An operator steers a hanging vacuum head with both hands on one bar. Two clamps, 20 mm wide and centred 32 mm either side of the middle, hold it level on an upright plate whose face is 19 mm from the bar's axis. Each hand gets a rubber grip 152 mm long, which takes 147 mm of bar, and above one of them sits a lever valve 30 mm long. Both are bought for a 26 mm bar and need it straight. The hands should be 300 to 380 mm apart, about 110 mm below the clamps and a little nearer to the operator, with the wrists turned outward. A hard pull on one grip is 250 N. Build 60 a year.

Grips and valve settle the diameter at 26 mm. Steel tube with a 2 mm wall is enough: 250 N at the middle of a grip acts about 175 mm from the clamp, and 44 N m on 841 mm³ give 52 MPa.

The shape needs just two equal bends of 56°, with a 55 mm centre-line radius, about twice the diameter. Both legs lie in one plane with the middle piece, so the tube isn't turned between bends; the whole bar is tilted 21° toward the operator when it is clamped.

The middle keeps 122 mm straight, and the clamps need 84. Each leg has 186 mm straight for the 177 mm of valve and grip. The hands come 342 mm apart and 111 mm below the clamps. The bar is painted, as its bends stay bare.

CAD program (CadQuery, mm):

```python
"""Handlebar."""

import math

import cadquery as cq

TUBE_D = 26
TUBE_WALL = 2
TUBE_R = 55
BAR_HALF = 90
GRIP_WAY = cq.Vector(-0.3, 0.56, -0.77).normalized()
GRIP_FROM = 68
GRIP_L = 152

# The bar lies in one plane: x runs across the bar, y down along the grips
bar_plane = cq.Plane(
    origin=(0, 0, 0), xDir=(0, 1, 0), normal=(GRIP_WAY.z, 0, -GRIP_WAY.x)
)
out = GRIP_WAY.y
down = math.hypot(GRIP_WAY.x, GRIP_WAY.z)
reach = GRIP_FROM + GRIP_L - 5
bend = TUBE_R * math.tan(math.atan2(down, out) / 2)  # corner to tangent point

path = (
    cq.Workplane(bar_plane)
    .moveTo(-BAR_HALF - out * reach, down * reach)
    .lineTo(-BAR_HALF - out * bend, down * bend)
    .tangentArcPoint((-BAR_HALF + bend, 0), relative=False)
    .lineTo(BAR_HALF - bend, 0)
    .tangentArcPoint((BAR_HALF + out * bend, down * bend), relative=False)
    .lineTo(BAR_HALF + out * reach, down * reach)
)

inward = cq.Vector(-GRIP_WAY.x, GRIP_WAY.y, -GRIP_WAY.z)
end = cq.Vector(0, -BAR_HALF, 0) - inward * reach

result = (
    cq.Workplane(cq.Plane(origin=end, normal=inward))
    .circle(TUBE_D / 2)
    .circle(TUBE_D / 2 - TUBE_WALL)
    .sweep(path)
)
```
